Please design the small fork that joins a steel pushrod to the horn of a control flap.

Datum is the pin's axis. The horn's blade is 2.1 mm thick, with a rounded end of 2.8 mm radius about its 2.3 mm pin hole. The pin is 2 mm thick, with a head on one side and a clip on the other, 6.2 mm apart. The rod comes in square to the pin; it is 1.6 mm wire with an M1.6 thread, and its end lies 13 mm from the pin's axis. Its other end is a Z-bend through the servo's arm, so the rod can't spin.

The flap's hinge is swept, so the blade tilts sideways by up to 6° in the fork as it moves. The greatest force is 15 N, push or pull, with the servo stalled. Owners take the pin out and turn the fork on the rod to trim the flap. It works outdoors, under the wing. Two per plane make 10,000 a year.

The force is small and the piece is turned by hand, so nylon will do. I mould it in PA6, then drill the pin holes, and drill and tap it for the rod.

The fork is 6 mm wide, to sit between the pin's head and clip with 0.2 mm to spare. Its gap is 3.3 mm, 1.2 mm more than the blade. A 6° tilt over the 4.4 mm height of the jaws takes about 0.5 mm of that.

Each jaw is 1.35 mm thick. At the 2.1 mm pin holes the two leave 6.2 mm², so 15 N makes 2.4 MPa. The gap runs 8.5 mm back from the pin, well past the blade's round end.

The neck is 3.4 mm thick and ends 20 mm from the pin. It is threaded for 9 mm and the rod fills 7 mm. A smaller bore carries on into the gap. One full turn moves the fork 0.35 mm.

CAD program (CadQuery, mm):

```python
"""Clevis. The pin's axis is y; the rod comes in along x."""

import cadquery as cq

ROD_D = 1.6
CLEVIS_L = 20
CLEVIS_W = 6
CLEVIS_H = 4.4
CLEVIS_GAP = 3.3
CLEVIS_JAW = 9
CLEVIS_NECK = 3.4
PIN_HOLE = 2.1
ROD_CORE, CLEVIS_TAP = 1.25, 9  # M1.6; Z-bend and pin keep rod and clevis from unscrewing
holes = True

clevis = (
    cq.Workplane("XZ")
    .center(CLEVIS_JAW / 2, 0)
    .slot2D(CLEVIS_JAW + CLEVIS_H, CLEVIS_H)
    .extrude(CLEVIS_W / 2, both=True)
)
neck = (
    cq.Workplane("YZ", origin=(CLEVIS_JAW - 1, 0, 0))
    .circle(CLEVIS_NECK / 2)
    .extrude(CLEVIS_L - CLEVIS_JAW + 1)
)
gap = (
    cq.Workplane("XY")
    .box(CLEVIS_JAW + 5, CLEVIS_GAP, 2 * CLEVIS_H)
    .edges("|Z")
    .fillet(1)
    .translate((CLEVIS_JAW / 2 - 3, 0, 0))
)
clevis = clevis.union(neck).cut(gap)

if holes:
    pin = cq.Workplane("XZ").circle(PIN_HOLE / 2).extrude(CLEVIS_W, both=True)
    rod_end = cq.Workplane("YZ", origin=(CLEVIS_L, 0, 0))
    tap = rod_end.circle(ROD_D / 2).extrude(-CLEVIS_TAP)
    core = rod_end.circle(ROD_CORE / 2).extrude(-(CLEVIS_L - CLEVIS_JAW + 2))
    clevis = clevis.cut(pin).cut(tap).cut(core)

result = clevis
```
